This part is the sealing face of a small vacuum gripper unit. It sits on a metal connector and grips flat plastic, glass, card and slightly oily sheet metal.

Depths run along the axis from the connector's flat shoulder, 7.7 mm across:
- Spigot 5.5 mm across, to depth 4.0.
- Head 7.0 mm across with a square back, depth 4.0 to 4.7, then a cone to 5.0 mm across at depth 5.8.
- A 3 mm hexagon key must pass along the axis from the work side.

Requirements:
- Hold 4.0 N at -0.6 bar, air leaving through the connector's 3.1 mm bore.
- Draw work up 0.8 to 1.5 mm to a definite stop, clear of the metal.
- Seal on convex work of 25 mm radius.
- Stay on under 8 N axial pull, yet come off by hand.
- Free lip within depth 11; neighbours at 15 mm pitch.
- -10 to 80 °C.
- 100,000 a year.

Oil and the need to stretch over the head point to nitrile, 55 Shore A, compression moulded.

The sealing edge is 12.3 mm across: 119 mm² x 0.06 N/mm² = 7.1 N, which leaves room for leaks and skirt stiffness. The skirt thins to 0.36 mm at the rim so that it follows the work.

Six pads, 1.0 mm above the free lip, stop the work. The 0.3 mm grooves between them keep vacuum across the face; on a plain floor only the central hole might pull. That hole is 4.0 mm, as the key measures 3.5 mm over corners. Floor and pads put 1.6 mm of rubber between metal and work.

The neck is 5.1 mm and the pocket 6.6 mm, each 0.4 mm under the metal, so the neck seals by stretch. The ledge presses 0.2 mm against the head's back. It is a 30 degree ramp with 0.5 mm radii, so the neck strips off the mould core. One mould plate forms the underside, keeping parting lines off the sealing edge.

The part in CadQuery (millimetres):

```python
"""Cup. Along z, with the free lip on z = 0 and the connector's shoulder at z = 8.4, from which the brief's depths run down. Neck and pocket are drawn unstretched, and so reach into spigot and head."""

from math import cos, radians, sin, tan
import cadquery as cq

HEIGHT = 18.4  # free lip to the connector's far end
STROKE = 1.0
HEX_LENGTH = 10.0  # the connector's shoulder to its far end
SPIGOT_D = 5.5  # the connector's spigot
SPIGOT_LENGTH = 4.0
HEAD_D = 7.0  # retaining head
HEAD_LENGTH = 1.8
HEAD_LAND = 0.7
TIP_D = 5.0  # start of the lead-in cone
CUP_HEIGHT = HEIGHT - HEX_LENGTH
COLLAR_D = 10.1  # one size for moulded and fitted; the spigot really swells it by 0.3
COLLAR_R = 0.6
BELLY_D = 9.8  # belly and waist are sized at their corners, before rounding
BELLY_Z = 3.5
BELLY_R = 2.5
WAIST_D = 8.6
WAIST_Z = 2.2
WAIST_R = 0.5
LIP_D = 12.7
LIP_Z = 0.3  # height of the rim's outer edge
SEAL_D = 12.3  # the edge that meets the work first
LIP_ANGLE = 52  # slope of the skirt where it runs into the rim
FLOOR_D = 7.0  # where the sealing face meets the floor
FLOOR_R = 0.8
HOLE_D = 4.0
PAD_COUNT = 6
PAD_D = 6.4
PAD_ANGLE = 42
PAD_HEIGHT = 0.3  # also the depth of the air grooves
PAD_CORNER_R = 0.25
PAD_EDGE_R = 0.1
GRIP = 0.4  # neck and pocket are this much narrower than spigot and head: 8% of stretch seals the neck
NIP = 0.2  # the head's back presses this far into the ledge, and keeps the collar on its seat
LEDGE_ANGLE = 30  # a ramp, over which the neck strips off the mould's core
UNDERCUT_R = 0.5
NECK_LEAD_IN = 0.3
TIP_Z = CUP_HEIGHT - SPIGOT_LENGTH - HEAD_LENGTH
FLOOR_Z = STROKE + PAD_HEIGHT
NECK_D = SPIGOT_D - GRIP
POCKET_D = HEAD_D - GRIP


def corner(sketch, r, z):
    """The corner of a half section at that radius and height."""
    return sketch.reset().vertices(cq.selectors.NearestToPointSelector((r, z, 0)))


rim, waist = (LIP_D / 2, LIP_Z), (WAIST_D / 2, WAIST_Z)
ledge_z = CUP_HEIGHT - SPIGOT_LENGTH - NIP
ledge = [(NECK_D / 2, ledge_z + (POCKET_D - NECK_D) / 2 * tan(radians(LEDGE_ANGLE))), (POCKET_D / 2, ledge_z)]

# waist, collar, neck, ledge, pocket, floor, sealing face, rim and skirt
outline = cq.Wire.makePolygon([
    cq.Vector(*point) for point in [
        waist, (BELLY_D / 2, BELLY_Z), (COLLAR_D / 2, CUP_HEIGHT),
        (NECK_D / 2, CUP_HEIGHT), *ledge,
        (POCKET_D / 2, CUP_HEIGHT - SPIGOT_LENGTH - HEAD_LAND), (TIP_D / 2, TIP_Z),
        (0, TIP_Z), (0, FLOOR_Z), (FLOOR_D / 2, FLOOR_Z), (SEAL_D / 2, 0), rim]
])
skirt = cq.Edge.makeTangentArc(
    cq.Vector(*rim),
    cq.Vector(-cos(radians(LIP_ANGLE)), sin(radians(LIP_ANGLE))),
    cq.Vector(*waist),
)
section = cq.Sketch().face(cq.Wire.assembleEdges([*outline.Edges(), skirt]))
corner(section, COLLAR_D / 2, CUP_HEIGHT).fillet(COLLAR_R)
corner(section, BELLY_D / 2, BELLY_Z).fillet(BELLY_R)
corner(section, *waist).fillet(WAIST_R)
corner(section, FLOOR_D / 2, FLOOR_Z).fillet(FLOOR_R)
for end in ledge:
    corner(section, *end).fillet(UNDERCUT_R)
corner(section, NECK_D / 2, CUP_HEIGHT).chamfer(NECK_LEAD_IN)
section.reset()
cup = cq.Workplane("XZ").placeSketch(section).revolve(360, (0, 0, 0), (0, 1, 0))

# support pads; the grooves between them keep the whole face under vacuum
c, s = cos(radians(PAD_ANGLE / 2)), sin(radians(PAD_ANGLE / 2))
inner, outer = HOLE_D / 4, PAD_D / 2  # the air hole gives the sectors' inner edge
pad = (
    cq.Workplane("XY", origin=(0, 0, STROKE))
    .moveTo(inner * c, -inner * s)
    .lineTo(outer * c, -outer * s)
    .threePointArc((outer, 0), (outer * c, outer * s))
    .lineTo(inner * c, inner * s)
    .close()
    .extrude(2 * PAD_HEIGHT)  # on into the floor
    .edges("|Z").edges(">X").fillet(PAD_CORNER_R)
    .faces("<Z").edges().fillet(PAD_EDGE_R)
)
for i in range(PAD_COUNT):
    cup = cup.union(pad.rotate((0, 0, 0), (0, 0, 1), i * 360 / PAD_COUNT))

# air hole
cup = cup.cut(cq.Workplane("XY").circle(HOLE_D / 2).extrude(CUP_HEIGHT))

result = cup
```
